The yoke joins a steering shaft to a wheel leg with a screw-driven lift. Datum: steering axis at the yoke's top face; y outboard.

Above:
- Shaft flange 140 mm, let in 2 mm, eight M10 on 110. A slip ring's foot, 26 mm over flats, reaches 16 mm down; its three 8 mm cables go down at (−170, 177), held on the way by a clip with an M5 at (−128, 105).
- Gear pins, 10 mm, at (66, 149.5) and (123, 152.5). Gear case: M4 at x −35, 38, 174, y 146 ± 35.
- Cover posts, M4: (±120, 12), (±52, −60), (±150, 72), (±44, 92).

Below:
- Leg plate, y 100 to 135: M10 at x ±83, ±104; 8 mm dowels at ±60.
- Gusset: M10 at (±25, 84), (±62, 0).
- Screw bearings 35 × 22 at (0, 146); retainer, four M5 on 77.
- Motor at (162.5, 154.5): pilot 50, M5 on 90, shaft through to a pinion that is put on from above.

Loads: 4.8 kN up the axis; at the ground, 1 m below, 0.72 kN across and 2.1 kN fore and aft. Outdoors; 240 yearly.

Everything the yoke joins lies above or below one level, so it is a flat plate milled from both sides. The thickness comes from the screw's bearings: 22 mm of seat and a 3 mm lip above them to take the thrust, 25 mm in all.

At y 70, just outside the flange, the bending moment is 4.8 × 70 + 0.72 × 1,000 = 1,060 N m. About 185 mm of full-depth plate is left there, which gives 55 MPa, and the fore-and-aft force adds as much in shear. 6061-T6 yields at 240.

The plan is wide over the leg and tapers toward the shaft. Two triangular pockets, 15 mm deep in the underside, take out weight. A slot 26 mm wide and 16 mm deep holds the slip ring's foot by its flats and leads the cables out; a drain hole keeps it dry. The second set-up locates on the reamed dowel holes. The plate is anodised.

The part in build123d (millimetres):

```python
"""Yoke. Joins the steering shaft to the leg plate, and carries the lift's bearing, gears and motor.
The brief's datum, the top face, is at z = 760 here."""

import math
from build123d import *

SHAFT_FLANGE = 140
SHAFT_PCD = 110
CLIP_D = 18
TYRE_W = 150
YOKE_LOW = 735
YOKE_TOP = 760
YOKE_PLAN = [(201, 202), (201, 98), (92, -76)]
HOOD_SCREWS, GEAR_HOOD_SCREWS = ([(s * x, y) for x, y in half for s in (1, -1)] for half in (((120, 12), (52, -60)), ((150, 72), (44, 92))))
PLATE_Y = TYRE_W / 2 + 25
PLATE_T = 35
PLATE_SCREWS, PLATE_DOWELS = ([(s * x, PLATE_Y + PLATE_T / 2) for x in xs for s in (1, -1)] for xs in ((83, 104), (60,)))
KNEE_TOP_SCREWS = [(s * x, y) for x, y in ((25, 84), (62, 0)) for s in (1, -1)]
SCREW_Y = 146
SCREW_COVER_D = 68
LIFT_MODULE = 1.5
LIFT_TEETH = (50, 38, 38, 15)
LIFT_LINE = 3
LIFT_REACH = [LIFT_MODULE * sum(a + b for a, b in zip(LIFT_TEETH[:k], LIFT_TEETH[1:])) / 2 for k in range(4)]
LIFT_AXES = [(r * math.cos(math.radians(LIFT_LINE)), SCREW_Y + r * math.sin(math.radians(LIFT_LINE))) for r in LIFT_REACH]
LIFT_MOTOR_AT = LIFT_AXES[-1]
IDLER_SEAT = 9.97
LEG_DOWEL = (8, 20)
CASE_X = (-43, 182)
CASE_Y = 43
CASE_SCREWS = [(x, SCREW_Y + s * (CASE_Y - 8)) for x in (CASE_X[0] + 8, 38, CASE_X[1] - 8) for s in (1, -1)]
SMALL_PCD = 90
SMALL_PILOT = 50
SPIGOT = 2
PITCH = {3: 0.5, 4: 0.7, 5: 0.8, 6: 1, 8: 1.25, 10: 1.5, 12: 1.75}
CLEAR = {3: 3.4, 4: 4.5, 5: 5.5, 6: 6.6, 8: 9, 10: 11, 12: 13.5}
CAP_HEAD = {3: 5.5, 4: 7, 5: 8.5, 6: 10, 8: 13, 10: 16, 12: 18}
DOWEL_PLAY = 0.05
LEAD_IN = 0.5
UP, DOWN = (0, 0, 1), (0, 0, -1)
FOOT = (Align.CENTER, Align.CENTER, Align.MIN)


def ring_of(pcd, count, start=0.0):
    turns = [math.radians(start + 360 * k / count) for k in range(count)]
    return [(pcd / 2 * math.cos(t), pcd / 2 * math.sin(t)) for t in turns]


def turned_by(degrees, x, y):
    t = math.radians(degrees)
    return x * math.cos(t) - y * math.sin(t), x * math.sin(t) + y * math.cos(t)


def both_x(half):
    """An outline from its +x half."""
    return [*half, *[(-x, y) for x, y in reversed(half)]]


def outline(plane, points, radius=0.0):
    """A sketch of straight sides with round corners; it faces as the plane does."""
    area = sum(a[0] * b[1] - a[1] * b[0] for a, b in zip(points, [*points[1:], points[0]]))
    with BuildSketch(plane) as drawn:
        Polygon(*(points if area > 0 else points[::-1]), align=None)
        if radius:
            fillet(drawn.vertices(), radius)
    return drawn.sketch


def rod(d, low, high, at=(0, 0), mode=Mode.ADD):
    with Locations((*at, low)):
        Cylinder(d / 2, high - low, align=FOOT, mode=mode)


def holes(mouths, way, d, depth):
    """Plain holes that go from their mouths along way."""
    with Locations(*[Plane(m, z_dir=way).location for m in mouths]):
        Cylinder(d / 2, depth, align=FOOT, mode=Mode.SUBTRACT)


def lead_ins(mouths, way, d):
    with Locations(*[Plane(m, z_dir=way).location for m in mouths]):
        Cone(d / 2 + LEAD_IN, d / 2, LEAD_IN, align=FOOT, mode=Mode.SUBTRACT)


def blind_threads(mouths, way, size, depth, reamed=False):
    """Tapped or reamed holes, with the drill's run-on and point."""
    core, run_on = (round(size - 0.2, 1) / 2, 1) if reamed else (round(size - PITCH[size] + 0.01, 1) / 2, 3 * PITCH[size])
    holes(mouths, way, size, depth)
    holes(mouths, way, 2 * core, depth + run_on)
    with Locations(*[Plane(m, z_dir=way).offset(depth + run_on).location for m in mouths]):
        Cone(core, 0, core * math.tan(math.radians(20)), align=FOOT, mode=Mode.SUBTRACT)


def counterbores(mouths, way, size, sink, through):
    holes(mouths, way, CLEAR[size], through)
    holes(mouths, way, CAP_HEAD[size] + (1.5 if size < 10 else 2), sink)


def clip_reach(bundle):
    """From the middle of a cable clip's bundle: to its screw, and down to its foot."""
    return bundle / 2 + 7.5, bundle / 2 + 2.3


def at_z(points, z, shift=(0, 0)):
    return [(x + shift[0], y + shift[1], z) for x, y in points]


SHAFT_LOW = YOKE_TOP - SPIGOT
CHANNEL_TURN, CHANNEL, CHANNEL_W, CHANNEL_DEEP, YOKE_CLIP_R = 135, (-26, 125), 26, 16, 165  # the slip ring's foot and its leads lie in it
YOKE_LEAD = (-170, 177)
YOKE_LEAD_D = 25
YOKE_CLIP_SCREW, YOKE_DRAIN = turned_by(CHANNEL_TURN, YOKE_CLIP_R, clip_reach(CLIP_D)[0]), turned_by(CHANNEL_TURN, CHANNEL[1] - 9, 0)
SCREW_BEARING = (15, 35, 22)  # a pair of 7202, back to back
RETAINER_SCREWS = ring_of(SCREW_COVER_D + CAP_HEAD[5] + 0.5, 4, 45)  # their heads centre the screw's cover
YOKE_POCKET, YOKE_POCKET_DEEP, PINION_WAY = [(98, -46), (182, 88), (98, 88)], 15, 22


def yoke_channel():
    with BuildSketch(Plane.XY.offset(YOKE_TOP).rotated((0, 0, CHANNEL_TURN))) as channel:
        with Locations((sum(CHANNEL) / 2, 0)):
            SlotOverall(CHANNEL[1] - CHANNEL[0], CHANNEL_W)
    return channel.sketch


def yoke_pockets():
    return [outline(Plane.XY.offset(YOKE_LOW), [(s * x, y) for x, y in YOKE_POCKET], 9) for s in (1, -1)]


t = YOKE_TOP - YOKE_LOW
with BuildPart() as yoke:
    extrude(outline(Plane.XY.offset(YOKE_LOW), both_x(YOKE_PLAN), 9), amount=t)
    rod(YOKE_LEAD_D, YOKE_LOW, YOKE_TOP, YOKE_LEAD, Mode.SUBTRACT)
    rod(SHAFT_FLANGE, SHAFT_LOW, YOKE_TOP, mode=Mode.SUBTRACT)
    extrude(yoke_channel(), amount=-CHANNEL_DEEP, mode=Mode.SUBTRACT)
    for pocket in yoke_pockets():  # pockets
        extrude(pocket, amount=YOKE_POCKET_DEEP, mode=Mode.SUBTRACT)
    rod(SCREW_BEARING[1], YOKE_LOW, YOKE_LOW + SCREW_BEARING[2], (0, SCREW_Y), Mode.SUBTRACT)
    rod(SCREW_BEARING[1] - 6, YOKE_LOW, YOKE_TOP, (0, SCREW_Y), Mode.SUBTRACT)
    rod(SMALL_PILOT, YOKE_LOW, YOKE_LOW + SPIGOT + 1, LIFT_MOTOR_AT, Mode.SUBTRACT)
    rod(PINION_WAY, YOKE_LOW, YOKE_TOP, LIFT_MOTOR_AT, Mode.SUBTRACT)
    lead_ins([(0, 0, YOKE_TOP)], DOWN, SHAFT_FLANGE)
    lead_ins([(0, SCREW_Y, YOKE_LOW)], UP, SCREW_BEARING[1])
    lead_ins([(*LIFT_MOTOR_AT, YOKE_LOW)], UP, SMALL_PILOT)
    holes(at_z(ring_of(SHAFT_PCD, 8, 22.5), YOKE_LOW), UP, 10, t)
    holes([(*YOKE_DRAIN, YOKE_LOW)], UP, 7, t)
    holes([(*YOKE_CLIP_SCREW, YOKE_LOW)], UP, 5, t)
    holes(at_z(HOOD_SCREWS + GEAR_HOOD_SCREWS, YOKE_LOW), UP, 4, t)
    holes(at_z(PLATE_DOWELS, YOKE_LOW), UP, LEG_DOWEL[0] + DOWEL_PLAY, t)
    blind_threads([*at_z(RETAINER_SCREWS, YOKE_LOW, (0, SCREW_Y)), *at_z(ring_of(SMALL_PCD, 4, 45), YOKE_LOW, LIFT_MOTOR_AT)], UP, 5, 13)
    blind_threads(at_z(CASE_SCREWS, YOKE_TOP), DOWN, 4, 9)
    blind_threads(at_z(LIFT_AXES[1:3], YOKE_TOP), DOWN, IDLER_SEAT, 16, reamed=True)
    counterbores(at_z(PLATE_SCREWS, YOKE_TOP), DOWN, 10, 11, t)
    counterbores(at_z(KNEE_TOP_SCREWS, YOKE_TOP), DOWN, 10, 13, t)

result = yoke.part
```
